- This tray presents nine tiles, three by three, to a suction arm that sets them down and picks them up from above.
- Tile: coated aluminium, 62 x 68 x 3 mm, corner radius 3.5 mm, 34 g. The coating must not be scratched.
- The arm repeats within 0.1 mm. Tiles are also laid in by hand.
- It stands on four posts. Each has two M5 threads, 12 mm deep, in its top. From the tray's middle they lie at (±114, ±86) and (±114, ±116) mm.
- Nothing may stand above the top face where a tile passes.
- Load: nine tiles, 3 N, and a light push from the cup.
- Dry room; 400 a year.

Coated tiles slide in and out all day, so the tray is acetal, which is softer than the coating. At 400 a year I mill it from 6 mm sheet and save a mould of this size.

Each pocket is 63 x 70 mm, which leaves 0.5 mm and 1 mm beside a centred tile, well over the arm's 0.1 mm. A 0.6 mm chamfer round the mouth guides tiles laid in by hand. The pocket is 3 mm deep, so a tile lies flush and 3 mm of floor remains. Its corners have the tile's own 3.5 mm radius.

The pitch of 72 x 86 mm leaves ribs of 9 and 16 mm, and keeps the outer pockets clear of the screws at x = ±114. Eight countersunk M5 x 16 screws lie flush with the top face and reach 10 mm into the posts. The outline is 258 x 264 mm. Each pocket floor has a 5.5 mm hole.

The part in build123d (millimetres):

```python
"""Grid tray."""

from math import radians, sin, tan
from build123d import *

def four(x, y, centre=(0, 0)):
    return [(centre[0] + i * x, centre[1] + j * y) for i in (-1, 1) for j in (-1, 1)]


CLEAR = {3: 3.4, 4: 4.5, 5: 5.5}
SUNK_HEAD = {3: 6.72, 4: 8.96, 5: 11.2}  # ISO 10642
TRAY_T = 6
TRAY_EDGE = 0.6
POCKET = (63, 70)
POCKET_DEPTH = 3
POCKET_HOLE = 5.5
GRID_TRAY = (258, 264)
GRID_PITCH = (72, 86)
GRID_POST = (114, 101)
POST_PORTS = (-15, 15)
GRID_POCKETS = [(i * GRID_PITCH[0], j * GRID_PITCH[1]) for i in (-1, 0, 1) for j in (-1, 0, 1)]
GRID_TRAY_SCREWS = [(x, y + port) for x, y in four(*GRID_POST) for port in POST_PORTS]


def shape(corners):
    """A face through corners (x, y) or (x, y, radius)."""
    runs = []
    for k, corner in enumerate(corners):
        here, before, after = (Vector(*c[:2]) for c in (corner, corners[k - 1], corners[(k + 1) % len(corners)]))
        a, b, r = (before - here).normalized(), (after - here).normalized(), sum(corner[2:])
        half = radians(a.get_angle(b)) / 2
        runs.append([here + a * r / tan(half), here + (a + b).normalized() * (r / sin(half) - r), here + b * r / tan(half)] if r else [here])
    edges = []
    for run, after in zip(runs, runs[1:] + runs[:1]):
        if len(run) > 1:
            edges.append(Edge.make_three_point_arc(*run))
        edges.append(Edge.make_line(run[-1], after[0]))
    face = Face(Wire(edges))
    return face if face.normal_at().Z > 0 else -face


def oblong(width, length, radius=0, centre=(0, 0)):
    return shape([(centre[0] + i * width / 2, centre[1] + j * length / 2, radius) for i, j in ((-1, -1), (1, -1), (1, 1), (-1, 1))])


def upright(face, z0, z1, mode=Mode.ADD):
    """Extrudes a plan (x, y) from z0 to z1."""
    extrude(Plane.XY.offset(z0) * face, amount=z1 - z0, dir=(0, 0, 1), mode=mode)


def turned(profile, place=Location(), mode=Mode.ADD):
    """Revolves a half section (radius, z) about the z axis of a place."""
    add(Solid.revolve(Plane.XZ * shape(profile), 360, Axis.Z).moved(place), mode=mode)


def facing(origin, way):
    """A place whose z points that way."""
    return Plane(origin, x_dir=(0, 1, 0) if abs(Vector(way).normalized().X) > 0.99 else Vector(1, 0, 0) - Vector(way).normalized() * Vector(way).normalized().X, z_dir=way).location


def on_top(points, z, way=1):
    return [facing((x, y, z), (0, 0, way)) for x, y in points]


def holes(places, diameter, depth):
    for place in places:
        turned([(0, 0), (0, -depth), (diameter / 2, -depth), (diameter / 2, 0)], place, Mode.SUBTRACT)


def sunk(places, size, depth):
    """Countersunk clearance holes."""
    r, head = CLEAR[size] / 2, SUNK_HEAD[size] / 2
    for place in places:
        turned([(0, -depth), (r, -depth), (r, r - head), (head + 0.5, 0.5), (0, 0.5)], place, Mode.SUBTRACT)


size = GRID_TRAY
pockets = GRID_POCKETS
screws = GRID_TRAY_SCREWS

with BuildPart() as part:
    upright(oblong(*size, 2), 0, TRAY_T)
    for at in pockets:
        upright(oblong(*POCKET, 3.5, at), TRAY_T - POCKET_DEPTH, TRAY_T, Mode.SUBTRACT)
    chamfer(part.faces().sort_by(Axis.Z)[-1].edges(), TRAY_EDGE)
    holes(on_top(pockets, TRAY_T), POCKET_HOLE, TRAY_T)
    sunk(on_top(screws, TRAY_T), 5, TRAY_T)

result = part.part
```
